- Closes the gear room of a steering servo and holds the upper ends of its shafts.
- Heights (mm) from the servo's underside; x from its middle, output axis at 7.5. It sits on a 30 × 13.6 case at 19.6, whose lip, 28.8 × 12.4 outside, stands up to 20.1. No part of the cover may pass 32.
- Output gear: Ø6.4 journal up to 30.9, 46 N sideways; Ø6.35 spline that goes on out of the cover to 35.4; Ø7 collar up to 29.55; Ø11.3 wheel at 24.6 to 28.3.
- Its lug, 3.2 wide and 5.65 in radius, stands up to 29.55 and must stop at ±95° from the +x direction, with 72 N.
- Ø1.5 pin at x -0.1 ends at 30.7, its gear (Ø11.2 up to 24.35) at 28.35; 57 N.
- Ø0.8 pin at x -6.85 ends at 26.25, its gear (Ø10.85 up to 21.65) at 24.65.
- Four Ø1.4 thread-forming screws, 26 × 9.8 apart, come from below and end at 24.
- Outdoor dust and splashes, greased inside. Yearly need: 200,000.

One ABS moulding can be wall, bearing, pin support and end stop together, with its core forming all the inner faces in line.

The Ø11.3 wheel nearly fills the width, so I ease the wall round it to 0.9 mm and leave about 0.16 mm of air. The output turns in a 6.5 mm bore. A ring 0.3 mm high on the deck lengthens it, and 1.1 mm of bearing gives 46 / (6.4 × 1.1) = 6.5 MPa.

The thicker pin ends above the 30.6 mm deck, so a small boss covers its socket and tops out at 31.3. The other pin ends lower, and the roof there drops to 27.7 and slopes away at the end.

Two blocks, 2.2 mm thick, hang from the ceiling to meet the lug over 2.4 mm², at 30 MPa. That bears a stall, not a blow at full speed. Pilot holes of 1.1 mm take the screws.

CAD program (CadQuery, mm):

```python
"""Gear cover."""

import math
import cadquery as cq

LENGTH, WIDTH, CORNER = 30, 13.6, 0.6  # at the upper seam, where it is widest
DRAFT, BLEND, SMALL_BLEND = 0.6, 0.25, 0.1
HIGH_SEAM = 19.6
LOW_DECK, HIGH_DECK, DECK_CHAMFER = 27.7, 30.6, 0.7
SHOULDER_X, SHOULDER_Z = -5.2, 25.5  # where the shoulders begin to slope, and their height at the end
STEP_R = 4.2  # round step over the third gear
PAD_FOOT_X, PAD_TOP_X, PAD_FOOT_W, PAD_TOP_W = -14.3, -12.8, 12.9, 12.4
LABEL_X, LABEL_L, LABEL_W, LABEL_DEPTH = -8.7, 7.6, 11.8, 0.4
DIMPLE_D, DIMPLE_DEPTH, PIP_D, PIP_H = 2.5, 0.3, 1, 0.2
RING_D, RING_H = 9, 0.3
CAP_D, CAP_H = 2.7, 0.7  # boss over the middle pin
SCREW_X = 13
SCREW_Y = 4.9
OUTPUT_X = 7.5
# The servo's last two gear pairs; tips are diameters.
THIRD_CENTRES, THIRD_WHEEL_TIP = 6.75, 11.2
OUTPUT_CENTRES, OUTPUT_WHEEL_TIP = 7.6, 11.3
MIDDLE_X = OUTPUT_X - OUTPUT_CENTRES
FAR_X = MIDDLE_X - THIRD_CENTRES
JOURNAL_PLAY = 0.1  # the output in the cover, where the nylon's swelling takes 0.025 of it
SOCKET_PLAY = 0.01
END_PLAY, WHEEL_GAP = 0.05, 0.3  # at each thrust face, and between wheels that overlap: half of the gap is left when they float together
TIP_ROOM = 0.15  # between the cover and the tips of the last two wheels, which move aside under load
DECK_T = 1
MIDDLE_PIN_D, MIDDLE_PIN_L, MIDDLE_PIN_Z = 1.5, 13, 17.7  # at stall it presses on its sockets with 20 MPa at most
FAR_PIN_D, FAR_PIN_L, FAR_PIN_Z = 0.8, 6.5, 19.75
FIRST_Z = 18.3
FIRST_HUB_H = 1.75
SECOND_Z, SECOND_FACE = FIRST_Z + FIRST_HUB_H + WHEEL_GAP, 1.3
THIRD_Z, THIRD_FACE = SECOND_Z + SECOND_FACE + WHEEL_GAP, 2.4
OUTPUT_Z, OUTPUT_FACE = THIRD_Z + THIRD_FACE + WHEEL_GAP - END_PLAY, 3.7
SECOND_H = THIRD_Z + THIRD_FACE + WHEEL_GAP - SECOND_Z
THIRD_H = OUTPUT_Z + OUTPUT_FACE + END_PLAY - THIRD_Z
COLLAR_D, JOURNAL_D = 7, 6.4
STOP_ANGLE = 95
LUG_W, STOP_L, STOP_GAP = 3.2, 2.2, 0.15
WALL = 1.1
INNER_R = 0.3
GAP = 0.1
LIP_H = 0.5
LIP_INSET = 0.55
COVER_POST_MARGIN, LEAD_IN, BEARING_LEAD_IN = 1.45, 0.3, 0.2
CLEAR_D, PILOT_D, PILOT_DEPTH = 1.6, 1.1, 5
LOW_CEILING, HIGH_CEILING = LOW_DECK - LABEL_DEPTH - WALL, HIGH_DECK - DECK_T
STEP_ROOM_R = 3.1
SCREWS = [(sx * SCREW_X, sy * SCREW_Y) for sx in (-1, 1) for sy in (-1, 1)]


def lean(height, angle=DRAFT):
    """How far a drafted wall leans over that height."""
    return height * math.tan(math.radians(angle))


def level(z, x=0):
    return cq.Workplane("XY", origin=(x, 0, z))


def rounded(length, width, radius):
    """A rectangle with round corners."""
    return cq.Sketch().rect(length, width).vertices().fillet(radius).reset()


def outline(inset=0.0):
    """The case's plan, set in from its widest."""
    return rounded(LENGTH - 2 * inset, WIDTH - 2 * inset, max(CORNER - inset, 0.3))


def room(mouth, end, inset, margin):
    """The room between the walls and the four screw posts, from the height of its mouth up to that of its end."""
    walls = "<X or >X or <Y or >Y"
    plans = []
    for z in (mouth, end):
        closer = lean(z - mouth)
        post_r = margin + closer
        plan = (
            cq.Sketch()
            .rect(LENGTH - 2 * (inset + closer), 2 * (SCREW_Y - post_r))
            .rect(2 * (SCREW_X - post_r), WIDTH - 2 * (inset + closer))
            .clean()
            .vertices(f"not ({walls})")
            .fillet(post_r)
            .reset()
            .vertices(walls)
            .fillet(INNER_R * 1.5)
            .reset()
        )
        plans.append(plan.moved(cq.Location((0, 0, z))))
    return cq.Workplane("XY").placeSketch(*plans).loft(ruled=True).faces(">Z").edges().fillet(INNER_R)


def tower_outline(inset=0.0):
    """The plan of the high deck with its round step."""
    return (
        cq.Sketch()
        .push([((MIDDLE_X + LENGTH / 2) / 2, 0)])
        .rect(LENGTH / 2 - MIDDLE_X - 2 * inset, WIDTH - 2 * inset)
        .reset()
        .push([(MIDDLE_X, 0)])
        .circle(STEP_R - inset)
        .reset()
        .clean()
        .vertices()
        .fillet(CORNER)
        .reset()
    )


def turned(*points):
    """A round piece about the z axis, from its (radius, z) profile."""
    return cq.Workplane("YZ").polyline(points).close().revolve(360, (0, 0, 0), (0, 1, 0))


def drafted(diameter, height, angle=DRAFT):
    """A round boss or core pin that rises from z = 0 and has that diameter at its tip."""
    return turned((0, 0), (diameter / 2 + lean(height, angle), 0), (diameter / 2, height), (0, height))


def socket(diameter, depth, lead_in=LEAD_IN, angle=30):
    """A hole that goes up from z = 0, with a lead-in at its mouth."""
    r = diameter / 2
    return turned((0, 0), (r + lean(lead_in, angle), 0), (r, lead_in), (r, depth), (0, depth))


def pilot_hole(depth):
    """A cored hole for a thread-forming screw, going up from z = 0."""
    return turned((0, 0), (CLEAR_D / 2, 0), (PILOT_D / 2 - lean(LEAD_IN), LEAD_IN), (PILOT_D / 2 - lean(depth), depth), (0, depth))


def dimple():
    """A gate's dimple with its pip, sunk from z = 0."""
    return turned(
        (0, 0),
        (DIMPLE_D / 2, 0),
        (DIMPLE_D / 2 - DIMPLE_DEPTH, -DIMPLE_DEPTH),
        (PIP_D / 2 + lean(PIP_H, 20), -DIMPLE_DEPTH),
        (PIP_D / 2, PIP_H - DIMPLE_DEPTH),
        (0, PIP_H - DIMPLE_DEPTH),
    )


def rings(piece, z):
    """The piece's full circular edges at that height."""
    return piece.edges("%CIRCLE").filter(lambda edge: edge.IsClosed() and abs(edge.Center().z - z) < 0.01)


cover = level(HIGH_SEAM).placeSketch(outline()).extrude(LOW_DECK - HIGH_SEAM, taper=DRAFT)

# sloping shoulders
shoulders = (
    cq.Workplane("XZ")
    .polyline([(SHOULDER_X, LOW_DECK), (-LENGTH / 2, LOW_DECK), (-LENGTH / 2, SHOULDER_Z)])
    .close()
    .extrude(WIDTH, both=True)
)
cover = cover.cut(shoulders)
cover = (
    cover.edges()
    .filter(lambda edge: edge.Center().z > SHOULDER_Z - BLEND and abs(edge.Center().x - SHOULDER_X) > BLEND)
    .fillet(BLEND)
)

# label pad
pad_plans = [
    rounded(MIDDLE_X - x, width, 0.3).moved(cq.Location(((x + MIDDLE_X) / 2, 0, z)))
    for z, x, width in ((SHOULDER_Z, PAD_FOOT_X, PAD_FOOT_W), (LOW_DECK, PAD_TOP_X, PAD_TOP_W))
]
pad = cq.Workplane("XY").placeSketch(*pad_plans).loft().faces(">Z").edges().fillet(SMALL_BLEND)
cover = cover.union(pad)

# high deck
cover = cover.union(level(HIGH_SEAM).placeSketch(tower_outline()).extrude(HIGH_DECK - DECK_CHAMFER - HIGH_SEAM, taper=DRAFT))
deck_plan = tower_outline(DECK_CHAMFER + lean(HIGH_DECK - HIGH_SEAM)).moved(cq.Location((0, 0, HIGH_DECK)))
deck = cq.Solid.makeLoft([cover.faces(">Z").val().outerWire(), deck_plan.faces().val().outerWire()])
cover = cover.union(cq.Workplane(obj=deck)).faces(">Z").edges().fillet(BLEND)

# cove at the foot of the round step
cove_r = STEP_R - lean(HIGH_DECK - HIGH_SEAM) + BLEND
cove = (
    cq.Workplane("XZ", origin=(MIDDLE_X, 0, LOW_DECK))
    .moveTo(0, -BLEND)
    .lineTo(cove_r, -BLEND)
    .lineTo(cove_r, 0)
    .threePointArc((cove_r - BLEND * math.sqrt(0.5), BLEND - BLEND * math.sqrt(0.5)), (cove_r - BLEND, BLEND))
    .lineTo(0, BLEND)
    .close()
    .revolve(360, (0, 0, 0), (0, 1, 0))
)
cover = cover.union(cove)

for x, diameter, height, edge_r in ((OUTPUT_X, RING_D, RING_H, 0.18), (MIDDLE_X, CAP_D, CAP_H, 0.3)):
    cover = cover.union(level(HIGH_DECK, x).circle(diameter / 2).extrude(height))
    cover = cover.faces(">Z").edges().fillet(edge_r)
cover = rings(cover, HIGH_DECK).fillet(SMALL_BLEND)

label = (
    level(LOW_DECK, LABEL_X)
    .placeSketch(rounded(LABEL_L, LABEL_W, 0.3))
    .extrude(-LABEL_DEPTH, taper=10)
    .faces("<Z")
    .edges()
    .fillet(SMALL_BLEND)
)
cover = cover.cut(label).cut(dimple().translate((LABEL_X, 0, LOW_DECK - LABEL_DEPTH)))

# The room for the gears follows the shoulders, the pad and the high deck
ceiling_limit = (
    cq.Workplane("XZ")
    .polyline([
        (-LENGTH / 2, HIGH_SEAM),
        (LENGTH / 2, HIGH_SEAM),
        (LENGTH / 2, HIGH_CEILING),
        (MIDDLE_X + WALL, HIGH_CEILING),
        (MIDDLE_X + WALL, LOW_CEILING),
        (LABEL_X - DIMPLE_D / 2, LOW_CEILING),
        (-LENGTH / 2, SHOULDER_Z - WALL),
    ])
    .close()
    .extrude(WIDTH, both=True)
    .union(drafted(2 * STEP_ROOM_R, HIGH_CEILING - LOW_CEILING).translate((MIDDLE_X, 0, LOW_CEILING)))
)
cover = cover.cut(room(HIGH_SEAM, HIGH_CEILING, WALL, COVER_POST_MARGIN).intersect(ceiling_limit))

# the walls are eased round two wheels, the output's toward the screw posts
for x, wheel_tip, top in (
    (MIDDLE_X, THIRD_WHEEL_TIP, THIRD_Z + THIRD_FACE + 2 * WHEEL_GAP),
    (OUTPUT_X + GAP, OUTPUT_WHEEL_TIP, HIGH_CEILING),
):
    wheel_room = drafted(wheel_tip + 2 * TIP_ROOM, top - HIGH_SEAM).rotate((0, 0, 0), (0, 0, 1), 90)
    cover = cover.cut(wheel_room.translate((x, 0, HIGH_SEAM)))
cover = cover.cut(level(HIGH_SEAM).placeSketch(outline(LIP_INSET)).extrude(LIP_H))

# pin sockets
for x, diameter, ceiling, gear_top, pin_top in (
    (MIDDLE_X, MIDDLE_PIN_D, HIGH_CEILING, THIRD_Z + THIRD_H, MIDDLE_PIN_Z + MIDDLE_PIN_L),
    (FAR_X, FAR_PIN_D, LOW_CEILING, SECOND_Z + SECOND_H, FAR_PIN_Z + FAR_PIN_L),
):
    mouth = gear_top + END_PLAY
    cover = cover.union(level(mouth, x).circle(diameter / 2 + WALL).extrude(ceiling - mouth))
    pin_hole = socket(diameter + SOCKET_PLAY, pin_top + END_PLAY - mouth, BEARING_LEAD_IN, 45)
    cover = cover.cut(pin_hole.translate((x, 0, mouth)))

# stops for the output's lug
stop_z = OUTPUT_Z + OUTPUT_FACE + STOP_GAP
stop_h = HIGH_CEILING - stop_z
collar_room = cq.Workplane("XY").circle(COLLAR_D / 2 + GAP).extrude(stop_h)
for side in (-1, 1):
    stop = (
        cq.Workplane("XY")
        .box(WIDTH / 2 - WALL / 2 - COLLAR_D / 3, STOP_L, stop_h, centered=(False, True, False))
        .translate((COLLAR_D / 3, side * (LUG_W + STOP_L) / 2, 0))
        .rotate((0, 0, 0), (0, 0, 1), side * STOP_ANGLE)
        .cut(collar_room)
    )
    cover = cover.union(stop.translate((OUTPUT_X, 0, stop_z)))

# the output's upper bearing
bearing = socket(JOURNAL_D + JOURNAL_PLAY, HIGH_DECK + RING_H - HIGH_CEILING, BEARING_LEAD_IN)
cover = cover.cut(bearing.translate((OUTPUT_X, 0, HIGH_CEILING)))

# pilot holes
for x, y in SCREWS:
    cover = cover.cut(pilot_hole(PILOT_DEPTH).translate((x, y, HIGH_SEAM + LIP_H)))

result = cover
```
